Each wheel of a rail-mounted camera dolly turns on a fixed axle between two side plates.

Along the axle, from the wheel's middle:
- side plates' inner faces at 23 mm each way; each plate has a hole for one M6 countersunk screw on the axle's line;
- shims 12 x 18 x 1 mm against the plates;
- two ball bearings 12 x 28 x 8 mm, their outer faces at 22 mm. The face of the inner ring is 17 mm across.

The wheel carries up to 1.1 kN. It must come apart for new bearings after seasons in the rain, without a puller on the axle. 80 a year.

The axle has to space the inner rings, carry them and tie the side plates together. I turn it from 303 stainless bar, because a rusty axle would never let the bearings slide off.

The middle is 15.5 mm thick and 28 mm long. Its shoulders stay within the 17 mm face of the inner rings, so they can't rub on the seals. The ends are 11.99 mm, a sliding fit. Shoulder, bearings and shims add up to 28 + 16 + 2 = 46 mm, the distance between the plates, which have to clamp the stack. So each 11.99 mm end is only 8.7 mm long, and the whole axle 45.4 mm. A bearing's ring may be 0.12 mm narrow: on a 46 mm axle a plate could then meet the axle's end first and leave the ring loose to creep. Here 0.3 - 0.12 = 0.18 mm still stays free between them.

Each end has an M6 thread 14 mm deep. An M6 screw pulls with some 8 kN, and friction of 0.15 then holds 1.2 kN at each end against a load of 550 N. Bending is slight: 550 N at 5 mm on the drilled end gives 17 MPa.

The model, in OpenSCAD:

```openscad
// Wheel axle.

$fn = 96;

PITCH = 1;  // M6
LEAD_IN = 0.5;
WHEEL_W = 44;
B6001 = [12, 28, 8];
SHIM_T = 1;
BLOCK_W = WHEEL_W + 2 * SHIM_T;
END_GAP = 0.3;  // from each end to its side plate, so that the plates clamp even narrow inner rings
eps = 0.01;

z = BLOCK_W / 2 - END_GAP;
seat = WHEEL_W / 2 - B6001[2];
seat_d = B6001[0] - 0.01;
shoulder_d = 15.5;

// A hole from the origin down, open at the top.
module hole(d, depth) {
    translate([0, 0, -depth])
        cylinder(d = d, h = depth + eps);
}

// Blind thread, with the tap drill three pitches deeper.
module tapped(m, depth) {
    hole(m, depth);
    hole(m - PITCH, depth + 3 * PITCH);
}

// Revolves [diameter, z] points about z.
module turned(points) {
    rotate_extrude()
        polygon([for (p = points) [p[0] / 2, p[1]]]);
}

difference() {
    half = [
        [0, z],
        [seat_d - 2 * LEAD_IN, z],
        [seat_d, z - LEAD_IN],
        [seat_d, seat],  // the inner rings slide on, up to the shoulders
        [shoulder_d, seat]
    ];
    turned(concat(half, [for (i = [len(half) - 1 : -1 : 0]) [half[i][0], -half[i][1]]]));

    for (s = [0, 1])
        mirror([0, 0, s])
            translate([0, 0, z])
                tapped(6, 14);
}
```
